When a survey boat's thruster runs astern, its shaft is pulled backward. This part sits on the shaft's front end and passes that pull to a fixed acetal bush. Distances run forward from the bush's face.

- Shaft: 5.93 mm, with a groove 5.2 mm in diameter and 5 mm wide centred at 6.6 mm.
- Bush face: 20 mm across, with four radial grooves 2 mm wide that start at the shaft. Water must reach their inner ends.
- End play: 0.1 mm, set at assembly.
- Pull: 57 N at 3,000 rpm.
- Room: 11.5 mm radius up to 4 mm, narrowing to 9.5 mm radius from 6 to 14.5 mm.
- It runs submerged, in fresh or salt water that carries sand.
- The yearly need is 40.

The running face decides this part. A flange 20 mm across covers the whole bush, so 57 N spreads over about 229 mm² between the grooves, or 0.25 MPa. I turn it from 316 stainless for salt water and grind the face, since acetal wears quickly on a rough one.

Two 2 mm holes run through the collar parallel to the shaft, 5.2 mm from its axis. They pass over the inner ends of the bush's grooves as they turn, and feed them with water that the spinning face flings outward.

Behind the 2.5 mm flange the hub is 15 mm across, and the collar is 11 mm long in all. The 4.5 mm wall holds an M4 set screw, 6.5 mm behind the face, that reaches into the shaft's groove. Friction at the face is only about 57 × 0.1 × 7 = 40 N mm, so one screw is enough. The groove's width lets the end play be set before tightening.

CAD program (OpenSCAD, mm):

```openscad
// Shaft collar. z = 0 is its running face, 0.1 forward of the bush's face, and forward is -z.
// Its ground flange runs on the fore bush. Two holes feed the inner ends of the bush's grooves,
// and the turning face flings the water out through them.

$fn = 96;

function polar(radius, angles) = [for (a = angles) radius * [cos(a), sin(a)]];

THRUST_FLANGE = [20, 2.5];
COLLAR = [15, 11, 6];  // hub, length and bore
COLLAR_SET = 6.5;  // the set screw behind the face
COLLAR_FEED = 2;  // water holes
COLLAR_FEEDS = polar(5.2, [90, 270]);

hub = COLLAR[0] / 2;
long = COLLAR[1];
bore = COLLAR[2] / 2;
rim = THRUST_FLANGE[0] / 2;
thick = THRUST_FLANGE[1];

// A solid of revolution about z through points [radius, z].
module turned(profile) {
    rotate_extrude() polygon(profile);
}

// A bore along z, centred on the origin.
module drilled(d, depth = 40) {
    cylinder(d = d, h = depth, center = true);
}

module collar() {
    difference() {
        turned([
            [bore, -long], [hub - 0.4, -long], [hub, 0.4 - long], [hub, -thick],
            [rim, -thick], [rim, 0], [bore, 0]
        ]);
        translate([hub, 0, -COLLAR_SET]) rotate([0, 90, 0]) drilled(4, COLLAR[0]);
        for (p = COLLAR_FEEDS) translate(p) drilled(COLLAR_FEED);
    }
}

collar();
```
